Two fingers pull this lever to work a spray pump. Positions count from the centre of its pivot pin, forward and up.

- **Pin:** 3.1 mm, must turn with the lever. The cheeks beside it stand 11.4 mm apart.
- **Piston:** axis 30° down forward. Push it at (-6.8, -21.7), on the flat floor of a notch 2.6 mm wide that opens at 45°, across a nose 6.2 mm wide. A 25° pull must move it 10 mm.
- **Pump housing:** 15 mm round the piston's axis. Its front end is square to the axis, at (-20.0, -14.5). The lever must rest against it when released.
- **Barrel housing:** 8.4 mm across, axis through (1.9, 11.3), rising 13° forward. Stay clear of it throughout.

The piston pushes back with 45 N at 4 bar, when the fingers, centred 25 mm along it from the lower end, should need at most 35 N. A hard pull makes it 61 N. Hands are wet. 2,000,000 a year.

The piston acts about 23 mm from the pivot. I put the lower end 63 mm away, so the fingers act at 38 mm: 45 x 23 / 38 = 27 N at 4 bar, and 37 N on a hard pull.

The lever is PP, injection moulded and parted on its middle plane. It is 10.4 mm wide, with a hollow curved front for the fingers. A slide hollows it from behind to a 1.6 mm front wall and sides of about 2 mm, which keeps the wall even, and the piston's nose passes between the sides. Just below the piston, the hard pull bends it by 37 x 15 = 555 N mm, about 6 MPa in the side walls alone.

A round bead of 1.5 mm radius, on a rib across the channel, pushes the piston. It slides a little in the notch as the lever swings. Behind it, a heel, 2.9 mm thick at the front wall and 2.3 mm at its foot, lies on the pump housing at rest and is cut back to clear the barrel by 0.7 mm at full pull. The pin's hole is 3 mm, so the pin is tight.

The part in FreeCAD (millimetres):

```python
"""Trigger, placed in the pump head: x runs forward and z up from the middle of the head's foot.

The pivot pin's centre, from which the brief counts, is at x = 39.4, z = 36.3.
"""

import math

import FreeCAD as App
import Part
from FreeCAD import Vector

PUMP = App.Placement(Vector(0, 0, 33), App.Rotation(Vector(0, 1, 0), 30))
BARREL = App.Placement(Vector(41.3, 0, 47.6), App.Rotation(Vector(0, 1, 0), -13))
DRAFT, CORE_DRAFT = 1.5, 0.7
BULGE_R = 7.5
SHEATH_R = 4.2
PIVOT = (32.5, 22.6)
PIN_D = 3
BEAD, BEAD_R, SWING = (39, 0.4), 1.5, 25
TRIGGER_FACE = [(46.2, 26.4), (51.7, 6.6), (66.5, -20.8)]
TRIGGER_BACK = [(62.5, -20.7), (48.7, -7.6), (38.2, 7.8)]
TRIGGER_HEAD = [((33, 10.7), 1.2), ((33.4, 17), 5), ((36.5, 42.4), 3.2), ((49.2, 33.3), 2.5), ((48.7, 29.2), 2.5)]  # corner, radius
TRIGGER_Y, TRIGGER_WALL, CHANNEL_Y, CHANNEL_TOP = 5.2, 1.6, 3.05, 33
HEEL_FOOT, HEEL_T, HEEL_CLEAR = (20.5, 22.5), 3.4, 0.7
HEEL_ROOT = [(27, 24), (46, 23), (45.5, 26.5), (47.7, 31), (46.2, 33.5), (37.5, 39)]


def on(plane, along, above=0):
    """A point of a side plane, in the head."""
    return plane.multVec(Vector(along, 0, above))


def at(x, z):
    """A point of the parting plane."""
    return Vector(x, 0, z)


def fillet(corner, radius, before, after):
    """Centre, start and end of a fillet between two sides, each given by its points beyond the corner.

    A side with one point is straight, one with two is an arc; at most one of them is an arc.
    """
    if len(before) > 1:
        centre, end, start = fillet(corner, radius, after, before)
        return centre, start, end
    u = (before[0] - corner).normalize()
    v = (after[0] - corner).normalize()
    if len(after) == 1:
        reach = radius / math.tan(u.getAngle(v) / 2)
        centre = corner + (u + v) * (reach / (1 + u.dot(v)))
        return centre, corner + u * reach, corner + v * reach
    circle = Part.Circle(corner, *after)
    hub, big = circle.Center, circle.Radius
    inside = before[0].distanceToPoint(hub) < big
    apart = big - radius if inside else big + radius
    normal = (v - u * u.dot(v)).normalize()
    w = corner + normal * radius - hub
    b = w.dot(u)
    root = math.sqrt(b * b - w.dot(w) + apart * apart)
    start = corner + u * min(-b - root, -b + root, key=abs)
    centre = start + normal * radius
    return centre, start, hub + (centre - hub) * (big / apart)


def round_off(sides):
    """Rounds an outline of (corner, radius, point on the arc to the next corner or None).

    Gives its arcs in order, each as centre, start, middle and end.
    """
    fillets = []
    for i, (corner, radius, bow) in enumerate(sides):
        last, _, last_bow = sides[i - 1]
        following = sides[(i + 1) % len(sides)][0]
        before = [last] if last_bow is None else [last_bow, last]
        after = [following] if bow is None else [bow, following]
        centre, start, end = fillet(corner, radius, before, after)
        middle = centre + (start + end - centre * 2).normalize() * radius
        fillets.append((centre, start, middle, end))
    arcs = []
    for i, (_, _, bow) in enumerate(sides):
        arcs.append(fillets[i])
        if bow is not None:
            start, end = fillets[i][3], fillets[(i + 1) % len(sides)][1]
            arcs.append((Part.Circle(start, bow, end).Center, start, bow, end))
    return arcs


def draw(arcs, y, inset):
    """The wire of a clockwise rounded outline at y, drawn in by inset."""
    drawn = []
    for centre, *points in arcs:
        spokes = [point - centre for point in points]
        turn = math.copysign(inset, spokes[0].cross(spokes[-1]).y)
        scale = 1 - turn / spokes[0].Length
        drawn.append([centre + spoke * scale + Vector(0, y, 0) for spoke in spokes])
    edges = []
    for before, after in zip(drawn[-1:] + drawn, drawn):
        if before[-1].distanceToPoint(after[0]) > 1e-5:
            edges.append(Part.LineSegment(before[-1], after[0]).toShape())
        edges.append(Part.Arc(*after).toShape())
    return Part.Wire(edges)


def slab(arcs, half, edge):
    """A side outline, drafted to both sides of the parting plane, with rounded edges."""
    inset = half * math.tan(math.radians(DRAFT))
    body = Part.makeLoft([draw(arcs, 0, 0), draw(arcs, half, inset)], True, True)
    body = body.makeFillet(edge, [e for e in body.Edges if e.BoundBox.YMin > half - 0.01])
    return body.fuse(body.mirror(Vector(0, 0, 0), Vector(0, 1, 0)))


def plate(wire, half):
    """A side outline, extruded to both sides of the parting plane."""
    return Part.Face(wire.translated(Vector(0, -half, 0))).extrude(Vector(0, 2 * half, 0))


def core(width, draft):
    """A block of the given width at the trigger's tip, which narrows along -x by the draft."""
    x = TRIGGER_FACE[-1][0]
    near = width / 2
    far = near - x * math.tan(math.radians(draft))
    corners = [(x, -near), (x, near), (0, far), (0, -far), (x, -near)]
    return Part.Face(Part.makePolygon([Vector(a, b, -40) for a, b in corners])).extrude(Vector(0, 0, 80))


def trigger_hollow():  # the channel in the back of the trigger, which draws along -x
    face = [at(x - TRIGGER_WALL, z - 0.3) for x, z in TRIGGER_FACE[:2]]
    tip, (nose, _) = at(TRIGGER_BACK[0][0], TRIGGER_BACK[0][1] + 2.5), TRIGGER_HEAD[-1]
    back = Part.makePolygon([
        tip,
        at(0, tip.z - 8),
        at(0, CHANNEL_TOP + 1),
        at(nose[0] - 2.8, CHANNEL_TOP),
        at(nose[0] - TRIGGER_WALL, CHANNEL_TOP - 2),
        face[0],
    ])
    hollow = plate(Part.Wire([Part.Arc(*face, tip).toShape(), *back.Edges]), TRIGGER_Y)
    return hollow.common(core(2 * CHANNEL_Y, -CORE_DRAFT))


pivot, bead_centre = on(PUMP, *PIVOT), on(PUMP, *BEAD)
x, z = bead_centre.x, bead_centre.z
pulled = (
    App.Placement(Vector(0, 0, 0), App.Rotation(Vector(0, 1, 0), -SWING), pivot) * BARREL
)  # the barrel, as the pulled trigger finds it

outline = round_off([
    (at(*TRIGGER_FACE[0]), 2, at(*TRIGGER_FACE[1])),
    (at(*TRIGGER_FACE[-1]), 0.9, None),
    (at(*TRIGGER_BACK[0]), 2, at(*TRIGGER_BACK[1])),
    (at(*TRIGGER_BACK[-1]), 3, None),
    *[(at(*corner), radius, None) for corner, radius in TRIGGER_HEAD],
])
trigger = slab(outline, TRIGGER_Y, 0.7).cut(trigger_hollow())

# bead that pushes the piston, on a rib across the channel
bead_x, bead_z = BEAD_R * math.cos(math.radians(91)), BEAD_R * math.sin(math.radians(91))
top, bottom = at(x + bead_x, z + bead_z), at(x + bead_x, z - bead_z)
rib = Part.makePolygon([bottom, at(x + 15.2, z - BEAD_R - 0.2), at(x + 14.1, z + BEAD_R + 0.2), top])
bead = plate(Part.Wire([Part.Arc(top, at(x - BEAD_R, z), bottom).toShape(), *rib.Edges]), TRIGGER_Y - 0.3)

# heel: lies on the pump housing at rest, and clears the barrel housing at full pull
heel_points = [
    *[on(PUMP, along, BULGE_R) for along in HEEL_FOOT],
    *[at(*point) for point in HEEL_ROOT],
    on(pulled, -17, -SHEATH_R - HEEL_CLEAR),
]
heel = plate(Part.makePolygon(heel_points + heel_points[:1]), TRIGGER_Y)
heel = heel.common(core(HEEL_T, CORE_DRAFT))

# seat of the pin
pin = Part.makeCylinder(PIN_D / 2, 2 * TRIGGER_Y, pivot - Vector(0, TRIGGER_Y, 0), Vector(0, 1, 0))

result = trigger.fuse(bead).fuse(heel).cut(pin).removeSplitter()
Part.show(result)
```
